Needed: 60,000 a year of a fixed contact that joins a busbar to the moving blades of a 250 A switch. Coordinates are (front, up) from the rotor axis; the pole plane is square to that axis.

- Two blades grip it at 23 mm up, on faces 3 mm apart and centred on the pole plane, with 56 N each. They swing in from the front, with their pips 2.0 mm apart before they touch.
- Open blades lie with their edge 10 mm from the axis; leave at least 8 mm of air.
- The insulating housing clamps it up to 45 mm and must also hold it against a 427 N pull along the bar.
- A tie rod's tunnel, 6.1 mm across here, passes at (10.5, 36.5) and needs a wall of housing round it.
- The bar is 25 mm wide and centred on the axis, with an 11 mm hole 69.5 mm up. The terminal's end there is centred 4 mm to one side of the pole plane.
- Current density: at most 3.5 A/mm². The contact is greased.

Copper ETP strip of 3 mm suits both the gripping blades and the current: the 25 mm palm has 75 mm², or 3.3 A/mm². The part is stamped, tumbled and tinned.

The tie rod stands in the way of a straight neck. I cut a bay to 5.8 mm from the axis line, which leaves about 1.6 mm to the tunnel, and widen the neck at the back. It stays 24 mm wide, so 72 mm² carries 3.5 A/mm².

The tip starts at 19.5 mm, which leaves 9.5 mm to the open blades. Its entry edge is ground at 5° on both faces, down to 1.5 mm thick. Pips 2.0 mm apart can then climb on and be spread.

Two half-sheared pegs, 6 mm across and 1.6 mm high, key it into the housing at 427 / (2 × 6 × 1.6) = 22 MPa. The 4 mm sidestep begins at 47 mm, clear of the housing, with two 35° bends of 3 mm inside radius.

The part in build123d (millimetres):

```python
"""Left terminal. From the rotor axis x points to the front and y up; the pole plane is at z = 1.5."""

from math import cos, radians, sin, tan
from build123d import *

POLE_PITCH = 40
TERMINAL_PITCH = 44
TERMINAL_T, TERMINAL_BEND_R, TERMINAL_CORNER = 3, 3, 1.5
PALM_W, TERMINAL_TIP, BOLT_HOLE, BOLT_EDGE = 25, 82, 11, 12.5
FLARE, CUT_BACK, NECK_END, CRANK_ANGLE = 4, 1.5, 47, 35
NECK_BACK, NECK_FRONT = -PALM_W / 2 - FLARE, PALM_W / 2 - CUT_BACK
CONTACT_TIP, CONTACT_SHOULDER = 19.5, 31
ENTRY_EDGE = ((11, CONTACT_TIP), (PALM_W / 2, 22))
BEVEL_ANGLE, BEVEL_DEPTH, BEVEL_RUN_OUT = 5, 0.75, 4
THROAT, BAY_AT, NECK_R = 24, 5.8, 4  # the neck swings round the tie rod with 72 mm2 of copper
BAY = ((BAY_AT, CONTACT_SHOULDER), (BAY_AT, 38), (NECK_FRONT, 45))
HEEL = ((BAY_AT - THROAT, 42), (BAY_AT - THROAT, 29), (-15, CONTACT_TIP))
PEG_D = 6
PEG_H = 1.6
PEGS = ((-12, 38.5), (0, 38.5))


def crank(before, rise, angle, end, t, r):
    """Legs (length, then bend) of a strip that steps sideways by two equal bends and runs on to its end."""
    a, middle = radians(abs(angle)), r + t / 2
    slope = (rise - 2 * middle * (1 - cos(a))) / sin(a)
    return [(before, angle), (slope, -angle), (end - before - 2 * middle * sin(a) - slope * cos(a), 0)]


def terminal_legs(side):
    return crank(NECK_END, TERMINAL_PITCH - POLE_PITCH, side * CRANK_ANGLE, TERMINAL_TIP, TERMINAL_T, TERMINAL_BEND_R)


PALM_FROM = NECK_END + (TERMINAL_BEND_R + TERMINAL_T / 2) * radians(CRANK_ANGLE)


def bent_strip(width, t, r, legs, stretch=slice(None)):
    """A strip that starts along +y on z = 0; stretch picks some of its flats and bends."""
    at, way, path = Vector(0, t / 2), Vector(1, 0), []
    with BuildLine():
        for length, angle in legs:
            path.append(Line(at, at + way * length))
            if angle:
                path.append(JernArc(path[-1] @ 1, way, r + t / 2, angle))
            at, way = path[-1] @ 1, path[-1] % 1
    middle = Plane.YZ * Wire([line.edge() for line in path[stretch]])
    with BuildPart() as strip:
        with BuildSketch(Plane(middle @ 0, x_dir=(1, 0, 0), z_dir=middle % 0)):
            Rectangle(width, t)
        sweep(path=middle)
    return strip.part


def terminal_neck():
    """The fixed contact and the neck, with a bay round the tie rod's boss."""
    tongue = (*ENTRY_EDGE, (PALM_W / 2, CONTACT_SHOULDER))
    with BuildSketch() as neck:
        Polygon(*tongue, *BAY, (NECK_FRONT, NECK_END), (NECK_BACK, NECK_END), *HEEL, align=None)
        for corners, radius in ((tongue, TERMINAL_CORNER), (BAY + HEEL, NECK_R)):
            fillet([neck.vertices().sort_by_distance(corner)[0] for corner in corners], radius)
    return neck.sketch


def terminal_palm(side):
    """All beyond the neck: a shoulder that flares at the back and is cut back at the front, then the palm."""
    legs = terminal_legs(side) if side else [(length, 0) for length in (NECK_END, PALM_FROM - NECK_END, TERMINAL_TIP - PALM_FROM)]
    with BuildPart() as palm:
        add(Pos(-FLARE / 2, 0) * bent_strip(PALM_W + FLARE, TERMINAL_T, TERMINAL_BEND_R, legs, slice(2, 3)))
        root = palm.faces().sort_by(Axis.Y)[0]
        corner = root.edges().sort_by(Axis.X)[0].center()
        with BuildSketch(Plane(corner, x_dir=(1, 0, 0), z_dir=root.normal_at().cross(Vector(1, 0, 0)))):
            Polygon((0, 0), (FLARE, FLARE), (FLARE, TERMINAL_TIP), (0, TERMINAL_TIP), align=None)
        extrude(amount=TERMINAL_T, both=True, mode=Mode.SUBTRACT)
        add(Pos((NECK_FRONT + NECK_BACK) / 2, 0) * bent_strip(NECK_FRONT - NECK_BACK, TERMINAL_T, TERMINAL_BEND_R, legs, slice(1, 2)))
        if side:
            add(bent_strip(PALM_W, TERMINAL_T, TERMINAL_BEND_R, legs, slice(3, None)))
    return palm.part


def make_terminal(side):
    """Straight (side 0), or cranked to the left (-1) or the right (1)."""
    with BuildPart() as terminal:
        extrude(terminal_neck(), TERMINAL_T)
        add(terminal_palm(side))
        for face, mode in ((TERMINAL_T, Mode.ADD), (0, Mode.SUBTRACT)):
            with BuildSketch(Plane.XY.offset(face)), Locations(*PEGS):
                Circle(PEG_D / 2)
            extrude(amount=PEG_H, mode=mode)
        fillet(terminal.edges().filter_by(Axis.Z).group_by(Axis.Y)[-1], TERMINAL_CORNER)
        with Locations((0, TERMINAL_TIP - BOLT_EDGE)):
            Hole(BOLT_HOLE / 2)
        # Lead-in on both faces, which spreads the blades as they close; ground, as the die coins no edges
        start, end = map(Vector, ENTRY_EDGE)
        with BuildSketch(Plane(end, x_dir=(0, 0, 1), z_dir=start - end).offset(-BEVEL_RUN_OUT)):
            run = BEVEL_DEPTH / tan(radians(BEVEL_ANGLE))
            Polygon((0, 0), (BEVEL_DEPTH, 0), (0, run), align=None)
            Polygon((TERMINAL_T, 0), (TERMINAL_T, run), (TERMINAL_T - BEVEL_DEPTH, 0), align=None)
        extrude(amount=PALM_W, mode=Mode.SUBTRACT)
    return terminal.part


left, straight, right = (make_terminal(side) for side in (-1, 0, 1))

result = left
```
